The lid of our electric baking pan needs a printed label that also finishes off its two signal lamps.

It lies in a recess on top of the lid: 89 mm square, corner radius 8.5, 0.5 deep. From the recess's centre the lamps stand at (34, 34) and (34, −34). Each lens is 4.6 mm across and rises 0.5 above the recess floor. Each lamp's flange, 8 mm across, lies flush with that floor.

The lid gets warm, steamy and oily and is wiped daily. Water must not run down past the lamps. We need 100,000 a year.

A film that fills the recess leaves no edge for a cloth to catch. Polycarbonate takes print, and 0.375 mm of it on 0.13 mm of adhesive makes 0.5 mm, flush with the lid and with the lenses. The model draws film and adhesive as one piece.

It is 88 mm square with 8 mm corners, which leaves 0.5 mm all round for placing by hand. The lamp holes are 5 mm: 0.2 mm of room round each lens, while the film still covers 1.5 mm of the flange. The adhesive on the back bonds to that ring and seals the lamp, so no separate seal is needed.

Outline and holes are cut in one stroke of a steel-rule die, which keeps the holes true to the edge. Rounded corners also lift less readily than square ones.

The model, in CadQuery:

```python
"""Label."""

import cadquery as cq

LABEL, LABEL_CORNER, LABEL_T = 88, 8, 0.5
LAMPS, LENS_D = [(34, 34), (34, -34)], 5

label = (
    cq.Workplane("XY")
    .rect(LABEL, LABEL)
    .extrude(LABEL_T)
    .edges("|Z")
    .fillet(LABEL_CORNER)
)

# the adhesive seals on each lamp's flange
lenses = cq.Workplane("XY").pushPoints(LAMPS).circle(LENS_D / 2).extrude(LABEL_T)
label = label.cut(lenses)

result = label
```
